Computer, motor drive and circuit boards of a delivery robot, about 1 kg, sit together above its battery. Technicians want to pull them out to the back as one unit.
- Datum: level ledges on which the unit slides, midway along and across; y back, z up, mm.
- Side walls: inner faces 186 apart, with M4 screws from outside at y ±100, z 20.
- Battery below: x ±68, y −55.5 to 232.5, top at z 51.5.
- Ceiling at z 115; the tallest unit needs 34 and room for its plugs.
- M3 fixings: computer 76 x 98 about (−34,−112); drive 120 x 72 about (0,12); resistor at (15,68), (75,68).
- Boards, held 8 above what carries them: 52 x 86 about (52,−92); 154 x 94 about (0,136), with supports at (16,170), (1,102).
- Cables drop past the ends at y −211 and 222.
- 600 yearly, indoors.

To slide like a drawer over a battery, the unit wants a flat top on two long legs: a channel with two bends. I make it of 2 mm steel, laser-cut, bent and zinc-plated.

The legs stand on the ledges and are 57 mm high. The top's underside is then at z 55, 3.5 mm above the battery, and 58 mm stays free above for units and plugs. At 408 mm long it ends short of the cables at both ends.

It is 177.6 mm wide, 4.2 mm short of each wall. Each leg has two 7.1 mm holes for clinched standoffs that reach out 6 mm from inside. They leave 0.2 mm of play, so the shelf slides freely, and the side screws draw it tight and hardly bend the legs.

Twenty 4.2 mm holes in the top take clinch nuts and standoffs. So every unit is screwed on from above, and nothing has to be held from underneath.

The model, in CadQuery:

```python
"""Electronics shelf. It carries computer, drive and boards, and slides in from the back on the side walls' ledges, like a drawer.

Here z counts from the floor: the ledges lie at z = 77.
"""

import cadquery as cq

SIDES = (-1, 1)
CLINCH_HOLE, STANDOFF_HOLE = {3: 4.2, 4: 5.4, 5: 6.4}, {3: 4.2, 4: 7.1}
BASE_Z, BASE_T = 70, 4
BASE_TOP = BASE_Z + BASE_T
FRAME_T = 3
BRACKET_T = 2
WEB_X = 93
SHELF_STAND, SHELF_PLAY = 6, 0.2  # standoffs in its legs reach out to the side walls
SHELF_X, SHELF_Y, SHELF_Z = WEB_X - SHELF_PLAY - SHELF_STAND + BRACKET_T, 204, 132  # half width and half length
SHELF_TOP, SHELF_SCREWS = SHELF_Z + BRACKET_T, [(s * 100, 97) for s in SIDES]  # y and z
COMPUTER_AT = (-34, -112)
COMPUTER_HOLES = (76, 98)
DRIVE_Y = 12
DRIVE_HOLES = (120, 72)
RESISTOR_AT = (45, 68)
RESISTOR_PITCH = 60
CONTROL_AT, CONTROL_BOARD = (52, -92), (62, 96)
POWER_AT, POWER_BOARD = (0, 136), (164, 104)
BOARD_EDGE = 5
POWER_SUPPORTS = [(16, 34), (1, -34)]  # beside the middle plugs


def corners(width, length, at=(0, 0)):
    return [(at[0] + sx * width / 2, at[1] + sy * length / 2) for sx in SIDES for sy in SIDES]


def board_holes(size, at=(0, 0)):
    return corners(size[0] - 2 * BOARD_EDGE, size[1] - 2 * BOARD_EDGE, at)


def block(half_width, bottom, top, radius):
    """A block as long as the shelf, with its two long top edges rounded."""
    return (
        cq.Workplane("XY", origin=(0, 0, bottom))
        .box(2 * half_width, 2 * SHELF_Y, top - bottom, centered=(True, True, False))
        .edges("|Y and >Z")
        .fillet(radius)
    )


CASE_SCREWS = corners(*COMPUTER_HOLES, COMPUTER_AT) + corners(*DRIVE_HOLES, (0, DRIVE_Y)) + [(RESISTOR_AT[0] + s * RESISTOR_PITCH / 2, RESISTOR_AT[1]) for s in SIDES]
POWER_HOLES = board_holes(POWER_BOARD) + POWER_SUPPORTS
BOARD_SCREWS = board_holes(CONTROL_BOARD, CONTROL_AT) + [(POWER_AT[0] + x, POWER_AT[1] + y) for x, y in POWER_HOLES]

low = BASE_TOP + FRAME_T
shelf = block(SHELF_X, low, SHELF_TOP, 2 * BRACKET_T).cut(block(SHELF_X - BRACKET_T, low, SHELF_Z, BRACKET_T))

screw_holes = (
    cq.Workplane("XY", origin=(0, 0, SHELF_Z))
    .pushPoints(CASE_SCREWS + BOARD_SCREWS)
    .circle(CLINCH_HOLE[3] / 2)
    .extrude(BRACKET_T)
)
standoff_holes = (
    cq.Workplane("YZ")
    .pushPoints(SHELF_SCREWS)
    .circle(STANDOFF_HOLE[4] / 2)
    .extrude(SHELF_X, both=True)
)

result = shelf.cut(screw_holes).cut(standoff_holes)
```
